Dealers fit one demolition tool to excavators of several makes, and this replaceable part matches the tool's bracket to the carrier's 45 mm mounting pin, which measures 44.9 mm and is locked to the bracket, so it doesn't turn in the part. It sits in a 60 mm bore, 34.9 mm long, in each side of the bracket; the inner ends of opposite bores are 256 mm apart, while the carrier's arm needs 232 mm between its side faces. Each of the four per tool (400 a year) takes up to 47 kN from the pin and 5.2 kN sideways from the arm, outdoors and with grit about.

The pin and the arm's width differ between makes, so both belong on the piece that can be changed. A flanged sleeve does this: its bore fits the pin, and its flange fills the gap beside the arm.

The gap is 256 - 232 = 24 mm, or 12 mm on each side. Flanges 12 mm thick would leave the arm no side play, and it would bind. Each flange is therefore 11.5 mm thick, which gives 0.5 mm of play on each side. At 72 mm across it stands 6 mm beyond the bore all round. The arm's side thrust presses it against the bracket and can't push the sleeve out.

The sleeve is turned from tempered 42CrMo4, which wears slowly against the pin, and it can be replaced when it is worn. Its outside is ground 0.08 mm over the 60 mm bore for a press fit, and it ends 1 mm short of the bracket's outer face. Pressing it in closes its 45 mm bore by about 0.05 mm, which leaves the pin about 0.05 mm of play. With 45.4 mm of length, the pin's pressure is about 23 MPa. The wall is 7.5 mm, and both ends of the bore are chamfered for the pin.

The part in FreeCAD (millimetres):

```python
"""Adapter boss. z points out of the bracket; the inner end of the bracket's bore, where the flange seats, is at z = -7."""

import FreeCAD as App
import Part
from FreeCAD import Vector

LEAD_IN = 1
PRESS = 0.08
PLATE_16 = 15.88
MOUNT_D = 45
BOSS_BORE = 60
BOSS_IN, BOSS_OUT, ADAPTER_FLANGE = 7, 12, 11.5  # the flange leaves the arm 0.5 of play on each side
FLANGE_D = 72
FLANGE_CHAMFER = 1.5

top = PLATE_16 + BOSS_OUT - 1
bottom = -BOSS_IN - ADAPTER_FLANGE
bore_r = MOUNT_D / 2
boss_r = (BOSS_BORE + PRESS) / 2
flange_r = FLANGE_D / 2

# The inside from the top down, then the outside from the bottom up
inside = [
    Vector(bore_r + LEAD_IN, 0, top),
    Vector(bore_r, 0, top - LEAD_IN),
    Vector(bore_r, 0, bottom + LEAD_IN),
    Vector(bore_r + LEAD_IN, 0, bottom),
]
outside = [
    Vector(flange_r - FLANGE_CHAMFER, 0, bottom),
    Vector(flange_r, 0, bottom + FLANGE_CHAMFER),
    Vector(flange_r, 0, -BOSS_IN),
    Vector(boss_r, 0, -BOSS_IN),
    Vector(boss_r, 0, top - LEAD_IN),
    Vector(boss_r - LEAD_IN, 0, top),
]
half_section = Part.Face(Part.makePolygon(inside + outside + inside[:1]))

result = half_section.revolve(Vector(0, 0, 0), Vector(0, 0, 1), 360)
Part.show(result)
```
